A glue valve sucks a little glue back when it shuts, so that the nozzle does not drip. How much depends on where its piston stops on the way up. We want the operator to set that by hand.

The valve's cap is 8 thick with an M4 thread through it. The piston's top stops 1 below the cap's underside, and this must be adjustable by 1 either way. A sealing nut, 3.2 high, locks the setting on top of the cap and must stay fully on the thread at every setting. A second adjuster stands 16 beside the first, and screw heads of 5.5 stand 11.4 away. Behind, 14 from the adjuster's axis, is the face of a plate that stands 23.5 above the cap.

The piston is brass and arrives with up to 90 N. It moves a 4 mm needle, so 1 mm of setting is 12.6 mm³ of glue. 400 a year.

A screw with a finger head does it. With M4's pitch of 0.7 mm, one turn changes the suck-back by 0.7 x 12.6 = 8.8 mm³, fine enough to set by eye at the nozzle.

The shank is 16 mm long. In the middle setting its tip stands 1 mm below the cap. The thread runs to 4.4 mm above the cap, so with the screw turned 1 mm in, it still covers the nut by 0.2 mm.

The tip is flat, 3.4 mm across with a small chamfer. It presses on the brass with 90 / 9.1 = 10 MPa, which does not dent it.

The head is 9 mm across and 8 long. It stands 3.8 mm above the nut. Only 7 mm remain between the two heads and 9.5 mm to the plate behind, too little for a fingertip of 12 mm. So thumb and finger grip the head aslant from above, one in front on the side of the other head, one behind on the outer side.

The head has a straight knurl of 0.8 mm pitch, because a smooth one is not enough. To turn the screw in against the piston takes about 0.2 x 90 x 4 = 72 N mm, but on a smooth head a pinch of 30 N in gluey gloves, with a friction of 0.2, gives only 0.2 x 30 x 9 = 54 N mm. The knurl's grooves are 0.35 mm deep, with flanks at 45 degrees, and a glove pressed into them must climb the flanks to slip. Even if the flanks take only a third of the pinch, they hold 10 x 9 = 90 N mm. The piece is turned and knurled from stainless 303 bar in one run, and neither glue nor damp air makes it rust.

CAD program (CadQuery, mm):

```python
"""Adjuster, in its middle setting. Its tip ends the piston's way up, and so sets the suck-back.
z points up, and z = 0 lies 69 below the cap's underside."""

import math

import cadquery as cq

VALVE_TOP = 77
PISTON_Z = (63, 68)
ADJUSTER_KNOB = (7, 15)
KNURL_COUNT, KNURL_SIDE = 35, 0.5  # V grooves of 90 degrees at 0.8 pitch, 0.35 deep


def turned(profile):
    """Revolves a profile of (diameter, length) about the z axis."""
    points = [(d / 2, z) for d, z in profile]
    return cq.Workplane("XZ").polyline(points).close().revolve(360, (0, 0), (0, 1))


tip, neck, top = PISTON_Z[1], VALVE_TOP + ADJUSTER_KNOB[0], VALVE_TOP + ADJUSTER_KNOB[1]
body = turned([(0, tip), (3.4, tip), (4, tip + 0.3), (4, neck), (9, neck), (9, top - 0.6), (7.8, top), (0, top)])
knurl = (  # straight knurl, for gluey gloves
    cq.Workplane("XY")
    .workplane(offset=neck)
    .polarArray(9 / 2, 180 / KNURL_COUNT, 360, KNURL_COUNT)
    .polygon(4, KNURL_SIDE * math.sqrt(2))
    .extrude(top - neck)
)

result = body.cut(knurl)
```
